The warm end of a refrigerator's displacer needs a closure that joins it to the drive rod and lets helium into the gauze bed inside.

Heights are from its lower, warm face:

- Rod: 7.93 mm, entering to 10 mm; a 4 x 24 mm cross pin at 5 mm joins it. The displacer must be able to rock slightly on the rod.
- A removable ring, bore 34.1 mm, surrounds the part from 0 to 10 mm and is held by plugs in line with the pin.
- A piston seal, 50 x 44 x 4 mm, sits from 10 to 14 mm. It must slide off downward once the ring is gone.
- The displacer, a cloth-phenolic tube of 40 mm bore, begins at 14 mm. Its gauze begins at 24 mm.
- Pull and push: 210 N at most, 72 cycles a minute.
- Dry helium, 7 to 20 bar.
- 400 a year.

Rod, seal and gas all meet here, so the part is a stepped plug with a diameter for each neighbour. It is turned from cloth phenolic, like the tube it is glued into, so both expand alike.

The 34 mm neck takes the ring and the 44 mm land above it takes the seal. No step below the land is wider, so the seal comes off downward. A 39.9 mm spigot, 10 mm long, gives the glue its area and ends at the gauze.

The rod's bore is 8.2 mm, which leaves 0.27 mm for the displacer to follow its cylinder. It is 11 mm deep, so the rod's end stays free and the pin takes the load. The pin bears on 2 × 7.9 × 4 = 63 mm² of phenolic: 210 / 63 = 3.3 MPa.

Four 6 mm gas holes stand at 45 degrees to the pin and clear it by 3.5 mm. They open into a recess 34 mm wide and 2 mm deep, where the gas spreads before it enters the gauze.

The model, in build123d:

```python
"""Displacer cap."""

from math import cos, radians, sin
from build123d import *

UP = (Align.CENTER, Align.CENTER, Align.MIN)


def steps(z, *lands, ends=(0.5, 0.5)):
    """A turned outline [(diameter, z), ...] from z through lands (diameter, up to); ends: chamfers, negative in a bore."""
    line = []
    for d, to in lands:
        line += [(d, z), (d, to)]
        z = to
    (d0, z0), (d1, z1) = line[0], line[-1]
    if ends[0]:
        line[:1] = [(d0 - 2 * ends[0], z0), (d0, z0 + abs(ends[0]))]
    if ends[1]:
        line[-1:] = [(d1, z1 - abs(ends[1])), (d1 - 2 * ends[1], z1)]
    return line


def around(r, count, start=0, at=(0, 0)):
    angles = [radians(start + 360 * k / count) for k in range(count)]
    return [(at[0] + r * cos(a), at[1] + r * sin(a)) for a in angles]


BORE_1 = 50
ROD_D = 8
GAS_D = 6
LINK_PIN = 4
CAP_PIN = 5
CAP_FLANGE = 10
CAP_L = 14
PLUG_IN = 10
BED_1 = 40
LAND_1 = 44
CAP_HOLES = around(12, 4, 45)
CAP_NECK = 34
DISPLACER_CAP = (steps(0, (CAP_NECK, CAP_FLANGE), ends=(0.5, 0)) + steps(CAP_FLANGE, (LAND_1, CAP_L), (BED_1 - 0.1, CAP_L + PLUG_IN)),
                 steps(0, (ROD_D + 0.2, 2 * CAP_PIN + 1), (0, CAP_L + PLUG_IN - 2), (34, CAP_L + PLUG_IN), ends=(0, 0)))


def turned(outside, inside=()):
    inside = inside or [(0, outside[0][1]), (0, outside[-1][1])]
    with BuildPart() as part:
        with BuildSketch(Plane.XZ):
            Polygon(*[(d / 2, z) for d, z in outside + inside[::-1]], align=None)
        revolve(axis=Axis.Z)
    return part.part


def drill(spots, d, start, end, plane=Plane.XY):
    """Holes at the spots of a plane, between two heights over it."""
    with Locations(*[plane.location * Pos(u, v, min(start, end)) for u, v in spots]):
        Cylinder(d / 2, abs(end - start), align=UP, mode=Mode.SUBTRACT)


def pin_hole(z):
    drill([(0, z)], LINK_PIN, -BORE_1, BORE_1, Plane.YZ)


with BuildPart() as part:
    add(turned(*DISPLACER_CAP))
    drill(CAP_HOLES, GAS_D, 0, CAP_L + PLUG_IN)
    pin_hole(CAP_PIN)

result = part.part
```
